The last gear of a robot's wheel drive also has to carry the wheel. All distances run along its axis from the motor's face. An acetal pinion with 13 teeth, module 0.6, 20 degrees and shift +0.3 drives it from 19.2 mm away, between 10.1 and 15.6 mm; the ratio is about 3.9:1. A plain 6.2 mm seat supports it from 3 to 6 mm, and a ball bearing with an 8 mm bore from 16 to 21 mm. The wheel hub fits over it from 21 to 29.2 mm, with an 8 mm bore that has two flats 6.1 mm apart, and is held by a 2.9 mm thread-forming screw. The wheel's middle is at 26.5 mm. It may carry the robot's whole 25 N, and 0.53 N m at stall. Make 200,000 a year.

Gear and axle are one PA6 moulding, so no press fit has to pass 0.53 N m. The gear has 51 teeth, a shift of −0.3 and a 4.5 mm face, within the pinion's length. Nylon runs well against the acetal pinion.

A collar stops against the bearing's inner ring at 16 mm. Beyond the bearing, the 8 mm axle has two flats 6 mm apart. Over 8 mm of length they see about 14 MPa at stall. The wheel's load bends the axle with 25 × 5.5 = 138 N mm at the bearing's outer face, or about 4 MPa.

A hole runs right through. It takes the screw at the outer end, and it keeps the wall from becoming a thick lump that would sink. A 2.2 mm deep recess thins the gear's web for the same reason.

The model, in build123d:

```python
"""Output gear."""

import math
from functools import cache
from build123d import *

DRAFT, RIB_DRAFT, PIN_DRAFT = 1.0, 0.6, 0.5
PILOT = {2: 1.55, 2.2: 1.75, 2.6: 2.05, 2.9: 2.3}  # thread-forming screw: its hole in a boss
CUT = Mode.SUBTRACT
GEAR_Z = 51
SHIFT = 0.3
LAST_MODULE = 0.6
CASE_W = 16
OUTPUT_W = 10.8
AXLE_D = 8
AXLE_FLATS = 6
AXLE_END = 29


def polar(r, angle, centre=(0, 0)):
    return centre[0] + r * math.cos(math.radians(angle)), centre[1] + r * math.sin(math.radians(angle))


def taper(z0, z1, angle=DRAFT, mode=Mode.ADD, sketch=None):
    """Extrudes the last sketch from height z0 to z1. It narrows on the way by the draft, or widens if that is negative."""
    prisms = extrude(sketch, amount=abs(z1 - z0), dir=(0, 0, 1 if z1 > z0 else -1), mode=Mode.PRIVATE).solids()
    if angle:
        walls = [[f for f in p.faces() if abs(f.normal_at().Z) < 0.5] for p in prisms]
        prisms = [p.draft(faces, Plane.XY, angle if z1 > z0 else -angle) for p, faces in zip(prisms, walls)]
    add([Pos(0, 0, z0) * p for p in prisms], mode=mode)


def outline(points, mode=Mode.ADD):
    """A face through points; a point given as [x, y] in a list lies on an arc between its neighbours."""
    ring, edges = [*points, points[0]], []
    for before, here, after in zip([None, *ring], ring, ring[1:]):
        if isinstance(here, list):
            edges.append(Edge.make_three_point_arc(before, tuple(here), after))
        elif not isinstance(after, list):
            edges.append(Edge.make_line(here, after))
    face = Face(Wire(edges))
    add(face if face.normal_at().Z > 0 else -face, mode=mode)


def posts(points, d, z0, z1, angle=RIB_DRAFT, mode=Mode.ADD):
    """Round drafted posts or wells, d across at z0."""
    with BuildSketch() as plan:
        with Locations(*points):
            Circle(d / 2)
    taper(z0, z1, angle, mode, plan.sketch)


def pilots(points, screw, mouth, floor):
    """Cored holes for thread-forming screws; they have their size at the middle of the thread."""
    posts(points, PILOT[screw] + 0.05, mouth, floor, PIN_DRAFT, CUT)


def turned(profile, mode=Mode.ADD):
    """Revolves a profile of (r, z) points about Z."""
    with BuildSketch(Plane.XZ) as section:
        outline(profile)
    revolve(section.sketch, Axis.Z, mode=mode)


def teeth(module, count, shift, thinning=0.06):
    """A spur gear's outline: 20 degree involute flanks, one tooth on +X."""
    pitch, pressure = module * count / 2, math.radians(20)
    base, root, tip = pitch * math.cos(pressure), pitch + module * (shift - 1.25), pitch + module * (shift + 1)
    involute = lambda a: math.tan(a) - a
    thick = module * (math.pi / 2 + 2 * shift * math.tan(pressure)) - thinning
    half = lambda r: math.degrees(thick / (2 * pitch) + involute(pressure) - involute(math.acos(min(base / r, 1))))
    low = max(base, root)
    mid, points = (low + tip) / 2, []
    for a in (k * 360 / count for k in range(count)):
        flank = [polar(low, a - half(low)), [*polar(mid, a - half(mid))], polar(tip, a - half(tip)),
                 polar(tip, a + half(tip)), [*polar(mid, a + half(mid))], polar(low, a + half(low))]
        points += [polar(root, a - half(low)), *flank, polar(root, a + half(low))] if base > root else flank
    outline(points)


def axle_flats(gap=0):
    Circle(AXLE_D / 2 - 0.02 + gap)
    Rectangle(2 * AXLE_D, AXLE_FLATS + 2 * gap, mode=Mode.INTERSECT)


@cache
def make_output_gear():
    face = OUTPUT_W + 4.5
    with BuildPart() as gear:
        with BuildSketch():
            teeth(LAST_MODULE, GEAR_Z, -SHIFT)
        taper(OUTPUT_W, face, 0)
        with BuildSketch():
            Circle(12)
            Circle(5, mode=CUT)
        taper(face - 2.2, face, 0, CUT)
        turned([(0, 3.1), (2.7, 3.1), (2.97, 3.4), (3.1, OUTPUT_W), (4.8, OUTPUT_W), (4.8, CASE_W), (AXLE_D / 2, CASE_W), (AXLE_D / 2, CASE_W + 5), (0, CASE_W + 5)])
        with BuildSketch():
            axle_flats()
        taper(CASE_W + 5, AXLE_END, RIB_DRAFT)
        posts([(0, 0)], 3.6, 3, CASE_W + 1, mode=CUT)
        pilots([(0, 0)], 2.9, AXLE_END, CASE_W)
    return gear.part


result = make_output_gear()
```
